- Finger slider that works the power switch through the lower wall of a radio.
- Datum: the switch's front face, z = 0, z outward, on the lever's mid-travel line.
- Lever: 2 mm along the travel, 1.5 across, 4 long, moving 1 mm each way.
- Wall from z = 1.35 to 3.35, with an opening 8.8 along the travel and 3.9 across.
- A circuit board lies 1.85 mm to one side of the lever's centre line.
- It is put on the lever before the wall closes round it, and must not come out afterwards.
- 10,000 a year, indoor use.

The board limits the height: at 3.5 mm the slider passes it by 0.1 mm when centred on the lever, and the pocket's play of 0.1 mm each way lets it just touch. Along the travel it is 6 mm, which leaves 0.3 mm to the opening's end when the switch has reached its own stop and the finger has taken up that play.

A pocket 4 mm deep, 2.2 x 1.7 mm, takes almost the whole lever, so a push at the outer end does not tip the slider off. It stands 1.8 mm out of the wall, with rounded edges for the finger.

The flange is 11 mm long and 1 mm thick. At either end of travel, with the play taken up, its trailing end is only level with the opening's end, and the other end is 2.2 mm behind the wall. That longer end, with the lever in its pocket, keeps the slider in. The shape is symmetrical and can go on either way round. It is injection moulded in ABS, with 0.6 degrees of taper.

The part in FreeCAD (millimetres):

```python
"""Power slider. Its z = 0 is the slider's back, 0.1 mm outward of the switch's front face."""

import math

import FreeCAD as App
import Part
from FreeCAD import Vector

BRIDGE_FROM = 18.5
KEY_FLANGE = 1
LEVER_PLAY = 0.2
POWER_SWITCH, SLIDER_W, SLIDER_T, SLIDER_OUT = (8, 23.6), 6, 3.5, 1.8
SWITCH_H = 3.5
SWITCH_TRAVEL = 2
LEVER = (2, 1.5)
LEVER_L = 4
SLIDER_Y = POWER_SWITCH[1] - SWITCH_H / 2 - 0.1  # the slider's back, just off its switch


def rounded_rectangle(width, height, radius, z=0):
    x, y = width / 2 - radius, height / 2 - radius
    centres = [(x, y), (-x, y), (-x, -y), (x, -y)]
    arcs = [
        Part.makeCircle(radius, Vector(cx, cy, z), Vector(0, 0, 1), 90 * i, 90 * (i + 1))
        for i, (cx, cy) in enumerate(centres)
    ]
    edges = []
    for i, arc in enumerate(arcs):
        following = arcs[(i + 1) % 4]
        edges.append(arc)
        edges.append(Part.makeLine(arc.valueAt(arc.LastParameter), following.valueAt(following.FirstParameter)))
    return Part.Wire(edges)


length = SLIDER_Y - BRIDGE_FROM + SLIDER_OUT
inset = length * math.tan(math.radians(0.6))
slider = Part.makeLoft([
    rounded_rectangle(SLIDER_W, SLIDER_T, 0.8),
    rounded_rectangle(SLIDER_W - 2 * inset, SLIDER_T - 2 * inset, 0.8 - inset, length),
], True, True)
slider = slider.makeFillet(0.5, [e for e in slider.Edges if e.CenterOfMass.z > length - 0.001])

flange_profile = rounded_rectangle(SLIDER_W + 2 * SWITCH_TRAVEL + 1, SLIDER_T - 0.6, 0.8)  # flange, which keeps the slider behind the wall
flange = Part.Face(flange_profile).extrude(Vector(0, 0, KEY_FLANGE))
slider = slider.fuse(flange).removeSplitter()

lever_w, lever_t = LEVER[0] + LEVER_PLAY, LEVER[1] + LEVER_PLAY
slider = slider.cut(Part.makeBox(lever_w, lever_t, LEVER_L, Vector(-lever_w / 2, -lever_t / 2, 0)))

result = slider.removeSplitter()
Part.show(result)
```
